Two steel crossarms are clamped to the front of a concrete pole, one above the other. This part links them in the earth path. Heights count from the top of the lower arm's flange, distances forward from the pole's face there.

- Lower joint: on top of that flange, M10, 36.3 mm forward.
- Upper joint: under the upper arm's flange, 620 mm up, M10, 33 mm forward.
- Below the upper flange, from 574 mm up, the arm and its clamp plate stand out to 11.3 mm.
- A nut with a 34.5 mm flange sits there too, 597 mm up and 43 mm to one side of the joints' line. Its stud lies in a slot of the arm that takes up the poles' spacing, so the nut may stand up to 15 mm nearer or farther.
- The pole's face leans back 3.3 mm between the arms and may not be drilled.
- The earth strip below has 203 mm² of steel; this link must not be weaker.
- Outdoors, 200 a year.

The link is a 50.8 x 4 mm mild steel flat, the same 203 mm² as the path it continues. It is bent, drilled and painted, with the joints masked.

- **C shape.** Both ends turn forward. The foot lies on the lower flange and the head under the upper one, so the strip goes in from the front once the arms are clamped, and neither arm needs a notch.
- **Crank.** The strip lies on the concrete for most of its height, which steadies it without fixings. Between 515 and 560 mm up it steps forward, so that its back passes the clamp plate with 0.7 mm to spare.
- **Offset.** Half the strip's width is 25.4 mm. The nut's flange begins 43 - 17.25 = 25.75 mm from the joints' line, so a strip centred there would clear the nut by only 0.35 mm, and only with the stud in the middle of its slot; with the nut 15 mm nearer, they would overlap by 14.65 mm. The strip therefore lies 15 mm to the side, away from the nut, and has those 0.35 mm even with the nut at its nearest; the play in the holes lets the fitter push it another 0.5 mm away. Both holes stay on the joints' line, 10.4 mm from the strip's near edge, which leaves 4.9 mm of steel beside them. The pole's lifting loop, a 9.5 mm rod 62 mm from that line, sets the limit on the far side: with the pole 15 mm the other way, 62 - 15 - 4.8 - 40.4 = 1.8 mm are left.
- **Ends.** Holes of 11 mm take the M10 bolts, with 15 mm of strip beyond their centres.

The model, in FreeCAD:

```python
"""Frame strip.

x counts forward from the pole's axis and z up from its buried foot: the top of the lower arm's flange is at z = 7815, and the pole's face there at x = 99.1.
y counts from the joints' line; the nut beside the strip is at y = 43.
"""

from math import sin, tan

import FreeCAD as App
import Part
from FreeCAD import Vector

IN = 25.4
PL5 = 4.76
FLAT_T = 4  # thickness of the strip
CLEAR = {10: 11}
GROUND = 2000  # ground level: so much of each pole is buried
POLE_L = 9000
POLE_HEAD = 165
POLE_FOOT = 280
POLE_TAPER = (POLE_FOOT - POLE_HEAD) / 2 / (GROUND + POLE_L)


def face(z):
    """Half the pole's width along x at height z."""
    return POLE_HEAD / 2 + (GROUND + POLE_L - z) * POLE_TAPER


ARM_LEG = 2 * IN
UPPER_TOP, LOWER_TOP = GROUND + 6440, GROUND + 5815
BAR_W = 2 * IN
STRIP_GAUGE = 36
STRIP_STAND = 15
STRIP_ASIDE = 15  # the strip's middle lies so far from the joints' line, away from the nut, which may come as much nearer
STRIP_BOLT_XS = {top: face(top - ARM_LEG) + STRIP_GAUGE for top in (LOWER_TOP, UPPER_TOP)}
Y = Vector(0, 1, 0)


def outline(corners, radii):
    """A face through the corners, rounded at each by its radius."""
    stops = []
    for k, (p, r) in enumerate(zip(corners, radii)):
        if not r:
            stops.append([p])
            continue
        back = (corners[k - 1] - p).normalize()
        on = (corners[(k + 1) % len(corners)] - p).normalize()
        half = back.getAngle(on) / 2
        stops.append([p + back * (r / tan(half)), p + (back + on).normalize() * (r / sin(half) - r), p + on * (r / tan(half))])
    edges = []
    for k, stop in enumerate(stops):
        if len(stop) == 3:
            edges.append(Part.Arc(*stop).toShape())
        ahead = stops[(k + 1) % len(stops)][0]
        edges.append(Part.LineSegment(stop[-1], ahead).toShape())
    return Part.Face(Part.Wire(edges))


def bent(points, t):
    """The edge view of a strip t thick whose middle runs through (x, z); a third number is the inner radius of a bend."""
    at = [Vector(p[0], 0, p[1]) for p in points]
    ways = [(b - a).normalize() for a, b in zip(at, at[1:])]
    sides = {1: [], -1: []}
    for k, p in enumerate(points):
        before, after = ways[max(k - 1, 0)], ways[min(k, len(ways) - 1)]
        left = (before + after).cross(Y) * (t / 2 / (1 + before.dot(after)))
        for side, edge in sides.items():
            r = 0
            if len(p) == 3:
                r = p[2] + t * (before.cross(after).y * side > 0)
            edge.append((at[k] + left * side, r))
    corners, radii = zip(*(sides[-1] + sides[1][::-1]))
    return outline(corners, radii)


low, high, half = LOWER_TOP, UPPER_TOP, FLAT_T / 2
foot = Vector(STRIP_BOLT_XS[low], 0, low)
head = Vector(STRIP_BOLT_XS[high], 0, high - PL5 - FLAT_T)
neck = face(high - ARM_LEG) + STRIP_STAND + half
line = [
    (foot.x + 15, low + half), (face(low) + half, low + half, FLAT_T), (face(high - 110) + half, high - 110, 12),
    (neck, high - 65, 12), (neck, head.z + half, FLAT_T), (head.x + 15, head.z + half),
]
strip = bent(line, FLAT_T).translated(Vector(0, -BAR_W / 2 - STRIP_ASIDE, 0)).extrude(Vector(0, BAR_W, 0))
holes = [Part.makeCylinder(CLEAR[10] / 2, FLAT_T, p) for p in (foot, head)]

result = strip.cut(holes)
Part.show(result)
```
